One side of a walking robot's lower leg, from knee to ankle; 800 a year. It takes the knee drive's whole torque, 160 N m at peak, into a cross web. Positions are from the knee axis, measured down and back. The inner face lies on the drive's output face.

- Knee output: 30 mm pilot bore, six M5 on a 46 mm circle, two 6 mm dowels.
- Cross web: starts 75 mm down. M5 threads at 82, 160 and 238 mm, 5 mm dowels at 90.5 and 229.5 mm, all 17 mm back.
- Ankle pivot: 310 mm down, in a bush of 12 mm outside diameter.
- The thigh's end, 50.5 mm in radius, turns 1 mm inside the inner face.
- A loom of about 4 mm leaves the drive's centre on the outside, must be held, and returns inward about 60 mm down.
- Leg covers take M3 screws 46 and 215 mm down, 10 mm in front and behind.

All of the knee's torque enters here, so the critical section is where the cheek is narrow and already drilled: at the first web screw, 82 mm down. There it is about 43 mm wide and 6 mm thick. With the countersink taken off, 160 N m over 1,220 mm³ gives about 130 MPa. 7075-T6 yields near 500, which leaves room for the shocks of a fall.

It is milled from plate, with a round head of 31 mm radius on the drive, a 40 mm wide middle along the web, and a taper to an eye of 13 mm radius at the ankle. A raised pilot, 29.9 mm across, centres it on the output. Dowel holes at knee and web share the torque with the screws.

The loom lies in a groove 7 mm wide and 3 mm deep and returns through a 24 × 12 mm window. Its cable tie sits 38 mm down, inside the thigh's sweep, so the strap is sunk 1.5 mm into the inner face; otherwise it would rub.

The model, in FreeCAD:

```python
"""Shank output cheek. Runs from knee to ankle and bolts to the knee's output.

The knee axis is x, +y is back and z is up. The origin is the middle of the leg, so the inner face lies at x = 43.5."""

import math
import FreeCAD as App
import Part
from FreeCAD import Vector

X = Vector(1, 0, 0)
BOTH = (1, -1)
SHANK = 310
MILLED_SLIP = 0.1  # milled pilots
DOWEL_FIT = 0.02
H7 = 0.01
LEAD_IN = 0.4
CLEAR = {2: 2.2, 3: 3.4, 4: 4.5, 5: 5.5, 6: 6.6}
SUNK_HEAD = 2.24  # ISO 10642 head, in thread diameters
SUNK_BELOW = 0.1
DOWEL_D = 5
PILOT_H = 2

# Large drive
HALF = 43.5  # middle of a fork to either cheek
OUT_PCD = 46
OUT_M = 5
PILOT = 30
WAY = 24  # hole in the link, through which the lead's plug passes
DOWEL = 6
EYE = OUT_PCD / 2 + 8  # radius of a cheek round the axis

GROOVE_W = 7  # way of a loom
TIE_HOLE, TIE_SPAN = 3.2, 13  # pair of holes for a cable tie
TIE_RECESS = (5, 1.5)  # width and depth, for a strap that passes a running face
KNEE_TIE = 38
KNEE_WINDOW = 62
SHANK_CHEEK, SHANK_Y = 6, (-16, 24)
WEB_T, WEB_Z = 14, (-245, -75)
WEB_SCREWS, WEB_DOWELS = (-82, -160, -238), (-90.5, -229.5)
SHANK_COVER_SCREWS = {"knee": -46, "calf": -215}
SHANK_COVER_Y = 10
ANKLE_EYE = 13
BUSH_OD = 12

SIX = range(0, 360, 60)
TWO = (30, 210)

(front, back), outer = SHANK_Y, HALF + SHANK_CHEEK


def point(y, z):
    """Point on the inner face."""
    return Vector(HALF, y, z)


def line(a, b):
    return Part.LineSegment(a, b).toShape()


def arc(a, b, c):
    return Part.Arc(a, b, c).toShape()


def ring_of(pcd, angles):
    return [(pcd / 2 * math.cos(math.radians(a)), pcd / 2 * math.sin(math.radians(a))) for a in angles]


def leave_eye(y, toward):
    """Where the line from the side of the knee eye leaves its circle."""
    start = Vector(0, y, 0)
    u = (Vector(0, *toward) - start).normalize()
    p = start - u * (2 * start.dot(u))
    return point(p.y, p.z)


def drilled(places, d):
    return [Part.makeCylinder(d / 2, SHANK_CHEEK, point(y, z), X) for y, z in places]


def countersunk(places, m):
    mouth = SUNK_HEAD * m + 2 * SUNK_BELOW
    depth = (mouth - CLEAR[m]) / 2
    holes = []
    for y, z in places:
        shank = Part.makeCylinder(CLEAR[m] / 2, SHANK_CHEEK - depth, point(y, z), X)
        head = Part.makeCone(CLEAR[m] / 2, mouth / 2, depth, Vector(outer - depth, y, z), X)
        holes.append(shank.fuse(head))
    return holes


def slot(a, b, width, depth):
    """Slot between two centres on the inner face, cut toward +x."""
    along = (b - a).normalize() * (width / 2)
    side = X.cross(along)
    outline = Part.Wire([
        arc(a + side, a - along, a - side),
        line(a - side, b - side),
        arc(b - side, b + along, b + side),
        line(b + side, a + side),
    ])
    return Part.Face(outline).extrude(X * depth)


# Outline from the front of the knee eye down to the ankle and back up
corners = [
    leave_eye(-EYE, (front, WEB_Z[1] - 30)),
    point(front, WEB_Z[1] - 30),
    point(front, WEB_Z[0]),
    point(-ANKLE_EYE, -SHANK),
    point(ANKLE_EYE, -SHANK),
    point(back, WEB_Z[0]),
    point(back, WEB_Z[1]),
    leave_eye(EYE, (back, WEB_Z[1])),
]
edges = [line(a, b) for a, b in zip(corners[:3], corners[1:4])]
edges.append(arc(corners[3], point(0, -SHANK - ANKLE_EYE), corners[4]))
edges += [line(a, b) for a, b in zip(corners[4:7], corners[5:])]
edges.append(arc(corners[7], point(0, EYE), corners[0]))
cheek = Part.Face(Part.Wire(edges)).extrude(X * SHANK_CHEEK)

# Face that bolts to the drive's output: pilot, loom hole, six screws and two dowels
pilot_r = (PILOT - MILLED_SLIP) / 2
spigot = Part.makeCylinder(pilot_r, PILOT_H - LEAD_IN, point(0, 0), -X)
spigot = spigot.fuse(Part.makeCone(pilot_r, pilot_r - LEAD_IN, LEAD_IN, Vector(HALF - PILOT_H + LEAD_IN, 0, 0), -X))
cheek = cheek.fuse(spigot).removeSplitter()

cuts = [Part.makeCylinder(WAY / 2, SHANK_CHEEK + PILOT_H, Vector(HALF - PILOT_H, 0, 0), X)]
cuts += countersunk(ring_of(OUT_PCD, SIX), OUT_M)
cuts += drilled(ring_of(OUT_PCD, TWO), DOWEL + DOWEL_FIT)

# Groove down the outer face, with a tie, to the window where the loom goes back in
cuts.append(slot(point(0, -KNEE_WINDOW - 6), point(0, -KNEE_WINDOW + 6), 12, SHANK_CHEEK))
cuts.append(Part.makeBox(SHANK_CHEEK / 2, GROOVE_W, KNEE_WINDOW,
                         Vector(outer - SHANK_CHEEK / 2, -GROOVE_W / 2, -KNEE_WINDOW)))

# The bridge between the two holes takes a cable tie. Its strap lies below the inner face.
cuts += drilled([(side * TIE_SPAN / 2, -KNEE_TIE) for side in BOTH], TIE_HOLE)
cuts.append(slot(point(-TIE_SPAN / 2, -KNEE_TIE), point(TIE_SPAN / 2, -KNEE_TIE), *TIE_RECESS))

# Web
web_y = back - WEB_T / 2
cuts += countersunk([(web_y, z) for z in WEB_SCREWS], 5)
cuts += drilled([(web_y, z) for z in WEB_DOWELS], DOWEL_D + DOWEL_FIT)

# Where the front and back shells are screwed to the cheek
cuts += drilled([(side * SHANK_COVER_Y, z) for side in BOTH for z in SHANK_COVER_SCREWS.values()], 3)

# Ankle bush seat with a lead-in
bush_r = (BUSH_OD + H7) / 2
lead_in = Part.makeCone(bush_r + LEAD_IN, bush_r, LEAD_IN, point(0, -SHANK), X)
seat = Part.makeCylinder(bush_r, SHANK_CHEEK - LEAD_IN, Vector(HALF + LEAD_IN, 0, -SHANK), X)
cuts.append(lead_in.fuse(seat))

for tool in cuts:
    cheek = cheek.cut(tool)

result = cheek.removeSplitter()
Part.show(result)
```
